The hand of a small robot arm pitches 90 degrees each way, turned by a 6 mm wide HTD 5M belt from a 14-tooth pinion at 2:1. This pulley joins the hand to the belt and is also its bearing on one side: the forearm ends in a fixed 10 mm journal, 5 mm long, whose shoulder stands 0.4 mm proud of the forearm's wall and lies 6.3 mm from the hand's flat side. That side has a round pilot, 16.2 mm across and 0.8 high, on the same axis. Up to 2 N m passes through, and the hand must always go back on at the same angle. Production is ten a year.

2:1 from 14 teeth gives 28, 43.4 mm over the tips. All 6.3 mm of width go to the teeth, which leaves no room for flanges beside a 6 mm belt.

A 10 x 19 x 5 bearing is pressed in from the forearm's side. The 1.3 mm floor behind it has a 16.3 mm hole that fits the hand's pilot, so belt, bearing and hand share one axis.

Four countersunk M3 screws take the torque at 14.5 mm radius: 2 / 0.0145 / 4 = 34 N each. That radius leaves about 1.7 mm of plastic both to the bearing's seat and to the bottom of the tooth grooves. The heads are sunk 1.2 mm below the face. The screws stand at 45, 135, 225 and 295 degrees, and the odd one allows one position only.

The piece is printed in PETG with its seating face down, so teeth and seat stand upright.

CAD program (CadQuery, mm):

```python
"""Wrist pulley. Its axis is y and the origin lies in the middle of the hand: the hand's flat side is at y = -13.8, the journal's shoulder at y = -20.1."""

import math
import cadquery as cq

LEAD_IN = 0.5
PRESS = 0.08  # a bearing in a printed seat, or on a printed journal
CLEAR = {2: 2.4, 3: 3.6, 4: 4.5, 5: 5.5}
SUNK = 2.24  # countersunk head over thread
B6800 = (10, 19, 5)
PITCH = 5
PITCH_DEPTH = 0.57
GROOVE_R, GROOVE_H, GROOVE_FLANK = 1.6, 2.2, 6
WRIST_TEETH = 28
WRIST_PULLEY_Y = 20.1
WRIST_SCREW_R = 14.5
WRIST_SCREW_SUNK = 1.2
WRIST_SCREW_ANGLES = (45, 135, 225, 295)  # uneven: the pulley goes on one way only
HAND_HALF = 13.8
ON_AXIS = [(0, 0)]


def polar(r, angle, centre=(0, 0)):
    return centre[0] + r * math.cos(math.radians(angle)), centre[1] + r * math.sin(math.radians(angle))


def side(y):
    """The sketch plane of a link's side: x across the link, y along it."""
    return cq.Workplane("XZ", origin=(0, y, 0))


def ring_face(bearing):
    """Diameters up to which a shoulder touches the inner ring only, and from which the outer ring only."""
    d, outside, _ = bearing
    return d + 0.3 * (outside - d), outside - 0.3 * (outside - d)


def pitch_r(teeth):
    return teeth * PITCH / (2 * math.pi)


def tip_r(teeth):
    return pitch_r(teeth) - PITCH_DEPTH


def pulley(teeth, y, width):
    """HTD 5M grooves, one of them on x: a round floor, and flanks that open."""
    floor = tip_r(teeth) - GROOVE_H + GROOVE_R
    mouth_r = GROOVE_R + GROOVE_H * math.sin(math.radians(GROOVE_FLANK))
    spread = 90 + GROOVE_FLANK
    start, end = (floor, 0), (floor + GROOVE_H, 0)
    groove = (
        side(y)
        .moveTo(*polar(GROOVE_R, spread, start))
        .threePointArc((floor - GROOVE_R, 0), polar(GROOVE_R, -spread, start))
        .lineTo(*polar(mouth_r, -spread, end))
        .lineTo(*polar(mouth_r, spread, end))
        .close()
        .extrude(width)
    )
    rim = side(y).circle(tip_r(teeth)).extrude(width)
    for i in range(teeth):
        rim = rim.cut(groove.rotate((0, 0, 0), (0, 1, 0), i * 360 / teeth))
    return rim


WRIST_SCREWS = [polar(WRIST_SCREW_R, a) for a in WRIST_SCREW_ANGLES]

hub = pulley(WRIST_TEETH, -HAND_HALF, WRIST_PULLEY_Y - HAND_HALF)

# Grips the outer ring
hub = (
    hub.copyWorkplane(side(-WRIST_PULLEY_Y))
    .pushPoints(ON_AXIS)
    .hole(B6800[1] - PRESS, B6800[2])
    .faces("<Y")
    .edges(cq.selectors.NearestToPointSelector((0, -WRIST_PULLEY_Y, 0)))
    .chamfer(LEAD_IN)
)
hub = hub.copyWorkplane(side(-WRIST_PULLEY_Y)).pushPoints(ON_AXIS).hole(ring_face(B6800)[1])

hub = (
    hub.copyWorkplane(side(-WRIST_PULLEY_Y))
    .pushPoints(WRIST_SCREWS)
    .hole(SUNK * 3, WRIST_SCREW_SUNK)
    .copyWorkplane(side(-WRIST_PULLEY_Y + WRIST_SCREW_SUNK))
    .pushPoints(WRIST_SCREWS)
    .cskHole(CLEAR[3], SUNK * 3, 90)
)

result = hub
```
